A chromatography column has a piston that the user sets by hand onto the packed bed. This part is what the user turns. It moves the piston's stem up and down without travelling itself.

- Stem: M24 x 1.5 outside thread, kept from turning elsewhere, 200 mm of travel.
- Housing below: a socket 40.2 mm wide and 16 mm deep; its rim is the datum. Two 4 mm cross pins lie 8 mm below the rim, 17 mm either side of the axis, and must hold this part both ways. They are slotted spring pins, and between their holes they spring out to as much as 4.6 mm.
- Liquid at 3 bar pushes the stem up with 159 N; the setting must stay.
- A 22 mm shaft circlip on the stem's end comes down onto this part as the lower stop and must be reachable with pliers.
- Wet hands, salt buffer; 300 a year.

The knob is a nut that can't travel. Its 40 mm neck turns in the socket, and a groove 4.8 mm wide and 5.4 mm deep runs under the two pins. That leaves 0.1 mm round a pin that has sprung out to 4.6 mm. A groove for the nominal 4 mm, 4.2 mm wide, would be up to 0.4 mm too narrow, and the knob would jam. The smallest ring, between groove and thread, is 2.6 mm thick: 159 N over 217 mm² is 0.73 MPa, little even for plastic.

M24 x 1.5 climbs at 1.2 degrees, far below the friction angle, so pressure can't wind it back. The thread runs 34.8 mm, which spreads wear.

The grip is 48 mm across and 20 mm high, 4 mm clear of the socket's rim. On a smooth grip wet hands would slip: with friction of 0.2 in thread and groove, turning the stem down against 3 bar takes about 1 N m, or 42 N at the grip's edge. So twelve flutes run along the grip, 5 mm wide and 1.5 mm deep. A well in its top, 32 mm wide and 5 mm deep, takes the circlip and the pliers.

Acetal runs smoothly and ignores buffer. Everything but the flutes is round about one axis, so it is turned, and the flutes are milled afterwards. Full travel takes 133 turns, the price of a fine setting.

The part in FreeCAD (millimetres):

```python
"""Plunger knob, upright; z = 0 lies 39 mm below the socket's rim."""

import FreeCAD as App
import Part
from FreeCAD import Vector

GLAND_H = 39
STEM_SCREW = 24
KNOB_D, KNOB_H, KNOB_NECK, KNOB_NECK_L, KNOB_WELL, KNOB_WELL_DEEP = 48, 20, 40, 4, 32, 5
KNOB_SOCKET_DEEP = 16
KNOB_PLAY = 0.1
FLUTES, FLUTE_D, FLUTE_DEEP = 12, 6, 1.5  # a 6 mm cutter leaves them 5 wide
KNOB_PIN_SPRUNG = 4.6  # a 4 mm slotted spring pin, sprung out between its holes
KNOB_PIN_R = 17
KNOB_PIN_Z = GLAND_H - KNOB_SOCKET_DEEP / 2
KNOB_FOOT, KNOB_TOP = GLAND_H - KNOB_SOCKET_DEEP + 2 * KNOB_PLAY, GLAND_H + KNOB_NECK_L + KNOB_H  # heights above z = 0; the socket's rim is at GLAND_H

AXIS = Vector(0, 0, 1)


def half(*points):
    """The half section (radius, height) of a turned piece."""
    corners = [Vector(x, 0, z) for x, z in points]
    return Part.Face(Part.makePolygon(corners + corners[:1]))


def bore(x, top, d, depth):
    """A plain hole's cutter, going down from its top."""
    return Part.makeCylinder(d / 2, depth, Vector(x, 0, top - depth))


r, neck, floor, under = KNOB_D / 2, KNOB_NECK / 2, KNOB_PIN_R - KNOB_PIN_SPRUNG / 2 - KNOB_PLAY, KNOB_TOP - KNOB_H
low, high = (KNOB_PIN_Z + s * (KNOB_PIN_SPRUNG / 2 + KNOB_PLAY) for s in (-1, 1))
section = half((0, KNOB_FOOT), (neck - 0.5, KNOB_FOOT), (neck, KNOB_FOOT + 0.5), (neck, low), (floor, low), (floor, high), (neck, high), (neck, under),
               (r - 2, under), (r, under + 2), (r, KNOB_TOP - 2), (r - 2, KNOB_TOP), (0, KNOB_TOP))
section.rotate(Vector(0, 0, 0), AXIS, 180 / FLUTES)  # puts the seam of the turned faces in a flute
knob = section.revolve(Vector(0, 0, 0), AXIS, 360)
knob = knob.cut(bore(0, KNOB_TOP, STEM_SCREW, KNOB_TOP))
knob = knob.cut(bore(0, KNOB_TOP, KNOB_WELL, KNOB_WELL_DEEP))  # room for the circlip and its pliers
flute_r = r + FLUTE_D / 2 - FLUTE_DEEP
flute = bore(flute_r, KNOB_TOP, FLUTE_D, KNOB_H)
knob = knob.cut([flute.rotated(Vector(0, 0, 0), AXIS, 360 * (k + 0.5) / FLUTES) for k in range(FLUTES)])  # flutes for wet hands

result = knob
Part.show(result)
```
